- Houses the valve that sends a foot pump's oil back to the tank when the lifting ram has reached its top stop.
- Must open at 3.6 MPa, and be set on the bench before it is fitted.
- Datum: the flat top of the iron base, which is the tank's floor. Port there: M10 × 1, tapped 9.5 mm deep, fed from below by a 4 mm hole; sealed by a copper washer 10 × 13.5 × 1.
- Takes a 5 mm steel ball, a spring (5.5 mm outside, 18 mm free, 4.4 N/mm) and an M8 × 8 set screw.
- Free room: 8.5 mm round the port's axis, 80 mm upward.
- Surroundings: clean mineral oil.
- Quantity: 4,000 a year.

Ball, spring and screw go into one hexagon bar from the top, so the valve is a unit that can be set before it is screwed in. The seat is a 2.5 mm hole: 3.6 MPa on 4.9 mm² lifts the ball at 17.7 N, which the spring gives at 4 mm of compression. The body is 28 mm high, so the set screw reaches that point with its end flush at the top.

The 6.8 mm bore is also the tapping size for M8, so one drill makes spring room and thread core. Its drill point leaves the edge on which the ball sits. A 3 mm cross hole, 5 mm above the sealing face, lets the oil out beside the ball.

The 13 mm hexagon runs the full height, and its corners reach 7.5 mm from the axis, inside the free room. Free-cutting steel 11SMnPb30 suits all this turning and drilling. The 9 mm shank has a thread relief and a land that centres the washer.

The model, in FreeCAD:

```python
"""Relief body. z = 0 is its sealing face, which the copper washer holds 1 mm above the tank's floor."""

import math

import FreeCAD as App
import Part
from FreeCAD import Vector

EDGE = 0.5
VALVE_M = 10
VALVE_AF = 13
CENTRING_L = 0.6
NECK_DEPTH = 0.7
NECK_L = 2.6
RELIEF_L = 9
RELIEF_H = 28
RELIEF_SEAT = 2.5
RELIEF_M = 8
RELIEF_THREAD = 11
RELIEF_BORE = 6.8
RELIEF_DEPTH = 25
OUTLET_D = 3
OUTLET_Z = 5
DRILL_POINT = 0.18  # length of a 140 degree point, in diameters


def drilled(d, depth):
    """A hole down from the origin, with its drill point."""
    point = DRILL_POINT * d
    hole = Part.makeCylinder(d / 2, depth, Vector(0, 0, -depth))
    return hole.fuse(Part.makeCone(0, d / 2, point, Vector(0, 0, -depth - point)))


def screw_in(m, length, af, height):
    """A hexagon over a fine thread with its relief."""
    tip = Part.makeCone(m / 2 - EDGE, m / 2, EDGE, Vector(0, 0, -length))
    thread = Part.makeCylinder(m / 2, length - EDGE - NECK_L, Vector(0, 0, -length + EDGE))
    neck = Part.makeCylinder(m / 2 - NECK_DEPTH, NECK_L - CENTRING_L, Vector(0, 0, -NECK_L))
    centring = Part.makeCylinder(m / 2, CENTRING_L, Vector(0, 0, -CENTRING_L))

    r = af / 2 / math.cos(math.pi / 6)
    corners = [
        Vector(r * math.cos(i * math.pi / 3), r * math.sin(i * math.pi / 3), 0)
        for i in range(6)
    ]
    outline = Part.makePolygon(corners + corners[:1])
    hexagon = Part.Face(outline).extrude(Vector(0, 0, height))
    return hexagon.multiFuse([centring, neck, thread, tip])


outlet = Part.makeCylinder(
    OUTLET_D / 2, 2 * VALVE_AF, Vector(0, -VALVE_AF, OUTLET_Z), Vector(0, 1, 0)
)
seat = Part.makeCylinder(RELIEF_SEAT / 2, RELIEF_L + RELIEF_H, Vector(0, 0, -RELIEF_L))
counterbore = Part.makeCylinder(
    RELIEF_M / 2, RELIEF_THREAD, Vector(0, 0, RELIEF_H - RELIEF_THREAD)
)
bore = drilled(RELIEF_BORE, RELIEF_DEPTH).translated(Vector(0, 0, RELIEF_H))

result = (
    screw_in(VALVE_M, RELIEF_L, VALVE_AF, RELIEF_H)
    .cut(seat)
    .cut(counterbore)
    .cut(bore)
    .cut(outlet)
    .removeSplitter()
)
Part.show(result)
```
